The outer wall of a ring-shaped cryostat must hold vacuum against 1 bar and also lead back the flux of two opposed superconducting coils, 1,915 across at mid-winding and 560 apart, which are to give 0.08 T at a crucible 813 mm across in the middle. It stands on a base ring whose rim is 2,230 across, ends 905 higher under a top ring with a spigot of 2,138 that enters by 15, and must clear insulation 2,132 across inside. On one side, measured from its lower edge, it takes a cold head's port of 196 at 430, a valve of 60 at 645, and four current leads of 40 at 190 and 680, 11 degrees to each side; a connection box's two plates meet its outside at 120 and 733, and 30 are needed a year.

One wall does both jobs if it is iron: it closes the vacuum and carries the flux. Stainless steel would need a separate yoke round it. Mild steel is magnetic, cheap in thick plate, and welds to the two rings.

The barrel is 2,280 outside and 2,140 inside. It clears the insulation by 4 all round, and the top ring's spigot by 1. The wall of 70 is there for the flux, since the air outside causes only 0.1 × 1,140 / 70 = 1.6 MPa. A wall of 35 would give π × 2.175 × 0.035 = 0.24 m² of iron round the coils. That is too little. In air, two such coils need 309,000 ampere turns each for 0.08 T at the crucible's wall, and send 0.59 Wb back outside the barrel's bore. In the iron that would be 0.59 / 0.24 = 2.5 T, and mild steel saturates near 2.1 T. An ideal yoke would draw in up to 0.75 Wb. The wall of 70 weighs 1.8 t more, and its π × 2.21 × 0.07 = 0.49 m² carries 0.75 / 0.49 = 1.5 T. Whether that stays clear of saturation must be tested together with the field.

The insulation leaves no room inside, so the thickness goes outward. The barrel overhangs the base ring's rim by 25 all round, and is welded to it under the overhang, where the ring's edge slopes away. The cold head's flange stands only 9 off the wall, so its port is welded in from inside, before the barrel goes over the coils. The designer of the connection box is asked to cut its plates, cover and hood to fit 2,280 across.

The plate is flame-cut, rolled and welded along one seam. A rolled barrel of this size is out of round by several millimetres, and the spigot has only 1 all round. So the plate is taken 5 thicker than the wall, and the barrel is bored to 2,140 after welding. The six ports are bored afterwards in the finished barrel. Cut in the flat plate, they would be pulled out of round by the rolling.

The model, in OpenSCAD:

```openscad
// Magnet yoke.

$fn = 96;
eps = 1;

MAGNET_Z = 6270;
MAGNET_D = 2280;
YOKE_T = 70;  // for the coils' flux: 35 would saturate
YOKE_Z = MAGNET_Z + 100;
MAGNET_LID = 7275;
COLD_HEAD_Z = 6800;
COLD_PORT_D = 196;
PUMP_OUT_D = 60;
PUMP_OUT = [7015, 180];
LEAD_D = 40;
LEADS = [for (z = [6560, 7050], angle = row(2, 22, 180)) [z, angle]];  // two current leads to each coil

function row(n, pitch, middle = 0) = [for (k = [0 : n - 1]) middle + (k - (n - 1) / 2) * pitch];

module ring(outer, inner, lo, hi) {
    translate([0, 0, lo])
        linear_extrude(hi - lo)
            difference() {
                circle(d = outer, $fn = 360);
                circle(d = inner, $fn = 360);
            }
}

// A round boss or hole that points away from the z axis.
module radial(d, r0, r1, z, angle) {
    rotate([0, 0, angle])
        translate([r0, 0, z])
            rotate([0, 90, 0])
                cylinder(d = d, h = r1 - r0);
}

outer = MAGNET_D;
t = YOKE_T;
span = [YOKE_Z, MAGNET_LID];
openings = [
    [COLD_PORT_D, COLD_HEAD_Z, 180],
    [PUMP_OUT_D, PUMP_OUT[0], PUMP_OUT[1]],
    for (lead = LEADS) [LEAD_D, lead[0], lead[1]]
];

difference() {
    ring(outer, outer - 2 * t, 0, span[1] - span[0]);
    for (o = openings)
        radial(o[0], outer / 2 - t - 20, outer / 2 + 10, o[1] - span[0], o[2]);
}
```
